Between a servo's motor and its second gear runs a compound gear on a fixed, hardened 1.2 mm pin, at up to 8,300 rpm and 19 mN m, in grease. Heights count from the bush face it rides on: the motor pinion (9 teeth, module 0.2, 20°, shifted out 0.5 module, tip circle 2.32 mm) stands 5.0 mm away with teeth from -0.2 to 0.8 mm, and on the same side, 5.5 mm away, the wheel to be driven (44 teeth, module 0.2, 20°, shifted in 0.35 module, tip circle 9.06 mm) lies from 2.25 to 3.05 mm. Another gear rides on its top face at 3.25 mm, and up to 1.95 mm it turns in a well 8.72 mm across. The shop can't grind bores under 3 mm; 30,000 are needed each year.

The centre distances fix the teeth: 41 on the wheel and 11 on the pinion. The two lie far apart in height, so a plain hub, 2.8 mm across and 1.3 mm high, joins them. It has to end below the driven wheel, whose tips come within 0.97 mm of the pin's axis, and it stops 0.25 mm short.

A hob cutting the pinion would run into the larger wheel. Metal injection moulding makes wheel, hub, pinion and bore in one piece, with no joint to slip. The steel is 42CrMo4, hardened for the teeth and the bore.

The bore is 1.23 mm. Since it can't be ground after hardening, it is gauged then: it may be up to 0.025 mm over size but never under, so that distortion can't use up the 0.03 mm of play. Under the pinion's roots that leaves a wall of 0.285 mm, or 0.27 mm round the largest bore, the thinnest place, so there is no room for a separate bearing bush.

The wheel's face is 0.7 mm, inside the motor pinion's length. The pinion is 1.25 mm long and overlaps the driven wheel at both ends.

CAD program (build123d, mm):

```python
"""First gear."""

import math
from bisect import bisect
from collections import namedtuple
from build123d import *

LEAD_IN = 0.2
Mesh = namedtuple("Mesh", "module teeth shift addenda pressure_angle backlash heading")
MOTOR_MESH = Mesh(0.2, (9, 41), 0.5, (0.8, 1.05), 20, 0.05, 0)
SECOND_MESH = Mesh(0.2, (11, 44), 0.35, (0.9, 1.0), 20, 0.05, 180)
PINION, WHEEL = 0, 1
TIP_CLEARANCE = 0.07


def centre_distance(mesh):
    return mesh.module * sum(mesh.teeth) / 2


def tip_radius(mesh, member):
    return mesh.module * (mesh.teeth[member] / 2 + mesh.addenda[member] + (mesh.shift, -mesh.shift)[member])


FIRST_Z = 17.05
THIRD_Z = 20.3
FIRST_FACE = 0.7
FIRST_H = THIRD_Z - FIRST_Z
FIRST_HUB_D, FIRST_HUB_H = 2.8, 1.3
PIN_PLAY = 0.03
BORE_LEAD = 0.15
MIDDLE_PIN_D = 1.2
UP = (Align.CENTER, Align.CENTER, Align.MIN)


def level(z):
    return Plane.XY.offset(z)


def polar(radius, degrees):
    return radius * math.cos(math.radians(degrees)), radius * math.sin(math.radians(degrees))


def gear_outline(mesh, member):
    """Involute spur teeth with fully rounded roots. A tooth of the pinion faces a gap of the wheel."""
    teeth, shift, alpha = mesh.teeth[member], (mesh.shift, -mesh.shift)[member], math.radians(mesh.pressure_angle)
    pitch_r, step = mesh.module * teeth / 2, 360 / teeth
    base_r, tip_r = pitch_r * math.cos(alpha), tip_radius(mesh, member)
    root_r = centre_distance(mesh) - tip_radius(mesh, 1 - member) - TIP_CLEARANCE
    thickness = mesh.module * (math.pi / 2 + 2 * shift * math.tan(alpha)) - (0, mesh.backlash)[member]

    def lean(radius):
        return math.acos(min(base_r / radius, 1))

    def half(radius):
        return math.degrees(thickness / (2 * pitch_r) + math.tan(alpha) - alpha - math.tan(lean(radius)) + lean(radius))

    def bottom(radius):
        """How deep an arc reaches that leaves both flanks of a gap smoothly at this radius."""
        gap = math.radians(step / 2 - half(radius))
        return radius * (math.cos(lean(radius)) - math.sin(gap)) / math.cos(lean(radius) + gap)

    radii = [root_r + (tip_r - root_r) * k / 100 for k in range(100)]
    foot_r = radii[bisect([bottom(r) for r in radii], root_r)]
    start_r = max(foot_r, base_r)
    flank = [start_r + (tip_r - start_r) * (k / 5) ** 1.5 for k in range(6)]
    with BuildSketch(mode=Mode.PRIVATE) as outline:
        with BuildLine():
            for middle in (mesh.heading + (0, 180 + step / 2)[member] + k * step for k in range(teeth)):
                for side in (-1, 1):
                    Spline(*[polar(r, middle + side * half(r)) for r in flank])
                    if foot_r < base_r:
                        Line(*[polar(r, middle + side * half(base_r)) for r in (foot_r, base_r)])
                ThreePointArc(*[polar(tip_r, middle + side * half(tip_r)) for side in (-1, 0, 1)])
                ThreePointArc(polar(foot_r, middle + half(foot_r)), polar(root_r, middle + step / 2), polar(foot_r, middle + step - half(foot_r)))
        make_face()
    return outline.sketch


def cut_lead_in(diameter, size=LEAD_IN):
    """Chamfers the mouth of a seat that reaches up from the current location."""
    Cone(diameter / 2 + size, diameter / 2 - size, 2 * size, align=UP, mode=Mode.SUBTRACT)


def cut_bore(diameter, height):
    Cylinder(diameter / 2, height, align=UP, mode=Mode.SUBTRACT)
    cut_lead_in(diameter, BORE_LEAD)


driven_mesh = MOTOR_MESH
face = FIRST_FACE
driving_mesh = SECOND_MESH
height = FIRST_H
pin_d = MIDDLE_PIN_D
hub_h = FIRST_HUB_H

with BuildPart() as gear:
    with BuildSketch():
        add(gear_outline(driven_mesh, WHEEL))
    extrude(amount=face)
    if hub_h:
        Cylinder(FIRST_HUB_D / 2, face + hub_h, align=UP)
    with BuildSketch(level(face + hub_h)):
        add(gear_outline(driving_mesh, PINION))
    extrude(amount=height - face - hub_h)
    cut_bore(pin_d + PIN_PLAY, height)

result = gear.part
```
